A 7 mm hobby motor drives a toy's propeller through this pinion. From the motor's top face, its bearing nose stands 0.5 mm high and its plain 1 mm steel shaft 5 mm. The mating gear has 34 teeth of module 0.3, 20°, with a profile shift of -0.2; its axis is 6.75 mm away and its teeth lie between heights 1.5 and 3.3 mm. The gear is lowered into mesh from above after the pinion is in place. A cover with a 5.2 mm hole then comes down over the pinion. It has to carry about 0.8 mN m at up to 29,000 rpm, dry, with 800,000 made a year.

The 6.75 mm centres and 34-tooth gear leave 11 teeth. So few teeth tend to be undercut, and a +0.2 profile shift thickens their roots. The tip diameter is then 4.0 mm, which passes the cover's hole.

It is moulded in acetal for dry running. At 2.9 mm long it overlaps the gear's face at both ends. The underside sits 0.6 mm above the motor's nose, so a gate mark there cannot rub. The top 0.4 mm of the teeth is bevelled, to lead the gear in as it comes down.

Drive is by press fit alone: a 0.95 mm bore on the 1 mm shaft, with a lead-in at the lower end. With ±0.03 mm on the moulded bore the interference runs from 0.02 to 0.08 mm. Slip at the loose end and cracking at the tight end are both to be tested.

The part in CadQuery (millimetres):

```python
"""Pinion, about the motor's axis. The motor's top face lies at z = 28.8."""

import math
import cadquery as cq

MODULE, PRESSURE_ANGLE = 0.3, 20
PINION_TEETH = 11
PROFILE_SHIFT, ADDENDUM, DEDENDUM, BACKLASH = 0.2, 1, 1.35, 0.08
PINION_Z, PINION_FACE, PINION_LEAD = 29.9, 2.9, 0.4  # the gate's vestige on its underside clears the motor's nose
PINION_PRESS = 0.05
MOTOR_SHAFT_D = 1


def polar(radius, angle):
    return radius * math.cos(math.radians(angle)), radius * math.sin(math.radians(angle))


def turned(profile, x=0, y=0):
    """A round boss or hole about the vertical through x, y, from its (radius, z) corners."""
    return (
        cq.Workplane("XZ")
        .polyline([(0, profile[0][1]), *profile, (0, profile[-1][1])])
        .close()
        .revolve(360, (0, 0, 0), (0, 1, 0))
        .rotate((0, 0, 0), (0, 0, 1), 77)
        .translate((x, y, 0))
    )


def spur_outline(teeth, shift, z):
    """Involute teeth, the first on +x."""
    pitch, alpha = MODULE * teeth / 2, math.radians(PRESSURE_ANGLE)
    base, tip, root = pitch * math.cos(alpha), pitch + MODULE * (ADDENDUM + shift), pitch - MODULE * (DEDENDUM - shift)
    involute = lambda a: math.tan(a) - a
    thickness = MODULE * (math.pi / 2 + 2 * shift * math.tan(alpha)) - BACKLASH / 2
    half = lambda r: math.degrees(thickness / (2 * pitch) + involute(alpha) - involute(math.acos(min(base / r, 1))))
    start = max(base, root + 0.1)
    middle = (start + tip) / 2
    outline = cq.Workplane("XY", origin=(0, 0, z)).moveTo(*polar(root, half(start) - 360 / teeth))
    for k in range(teeth):
        at = k * 360 / teeth
        outline = (
            outline.lineTo(*polar(root, at - half(start)))
            .lineTo(*polar(start, at - half(start)))
            .threePointArc(polar(middle, at - half(middle)), polar(tip, at - half(tip)))
            .lineTo(*polar(tip, at + half(tip)))
            .threePointArc(polar(middle, at + half(middle)), polar(start, at + half(start)))
            .lineTo(*polar(root, at + half(start)))
        )
    return outline.close()


def pinion_bore():
    r = (MOTOR_SHAFT_D - PINION_PRESS) / 2
    return turned([(r + 0.15, PINION_Z), (r, PINION_Z + 0.3), (r, PINION_Z + PINION_FACE)])


tip, top = MODULE * (PINION_TEETH / 2 + ADDENDUM + PROFILE_SHIFT), PINION_Z + PINION_FACE
pinion = (
    spur_outline(PINION_TEETH, PROFILE_SHIFT, PINION_Z)
    .extrude(PINION_FACE)
    .intersect(turned([(tip + 1, PINION_Z), (tip + 1, top - PINION_LEAD - 1), (tip - PINION_LEAD, top)]))  # leads the gear's teeth in
    .cut(pinion_bore())
)

result = pinion
```
